A plastics shredder stands on a welded frame, and this member ties the frame's two long sides together at three places: once at the top, between rails whose inner faces are 560 mm apart, and twice low down, between legs the same distance apart. At the top, measured from its own middle, it takes the butt ends of two 80 mm square tubes 240 mm to either side and of a tube 120 mm wide and 80 mm deep 205 mm toward the front; all tops are flush, the cutting chamber's base rests on it, and an earth stud stands on it 250 mm toward the rear. Allow for 12 kN at mid-span, from the machine's weight and the gearbox's support, in a dusty hall, and for 360 pieces a year.

12 kN in the middle of 560 mm bends the rail with 12 x 0.56 / 4 = 1.68 kNm. Square tube 80 x 80 x 6 mm in S235 has a section modulus of about 39,000 mm³, so the stress is about 43 MPa. The low positions ask for less, but one length for all three keeps it a single piece.

The 80 mm depth lets the butting tubes be welded along top and underside, which lie flush, and down the side toward the rail's middle. Their outer sides stay unwelded: the 80 mm tubes lie against the frame's long sides, and the 120 mm tube leaves a gap of only 15 mm, too narrow for a torch. Only 64 mm of the depth is flat: the walls that end flush, here and at the rail's own ends, meet an 8 mm corner rounding. The groove there is filled with weld, and dressed flush on top, where the base rests. Both ends are sawn square, because they meet flat tube walls.

Welding closes the tube at both ends, so a 4 mm hole lets the heated air out. It is in the underside, where dust and water do not collect.

CAD program (FreeCAD, mm):

```python
"""Cross rail."""

import FreeCAD as App
import Part
from FreeCAD import Vector

TUBE = 80
STAND_SECTION = (TUBE, TUBE, 6, 8)
STAND_W = 720
VENT_D = 4  # lets the air out of a tube that is welded shut


def rounded_bar(length, wide, high, corner):
    """A bar along x, centred on the origin, with its long edges rounded."""
    bar = Part.makeBox(length, wide, high, Vector(-length / 2, -wide / 2, -high / 2))
    long_edges = [e for e in bar.Edges if e.BoundBox.XLength > length / 2]
    return bar.makeFillet(corner, long_edges)


length = STAND_W - 2 * TUBE
wide, high, wall, corner = STAND_SECTION

outside = rounded_bar(length, wide, high, corner)
inside = rounded_bar(length, wide - 2 * wall, high - 2 * wall, corner - wall)
part = outside.cut(inside)

# a square-cut rail is vented underneath
vent = Part.makeCylinder(VENT_D / 2, wide, Vector(0, 0, 0), Vector(0, 0, -1))
part = part.cut(vent)

result = part
Part.show(result)
```
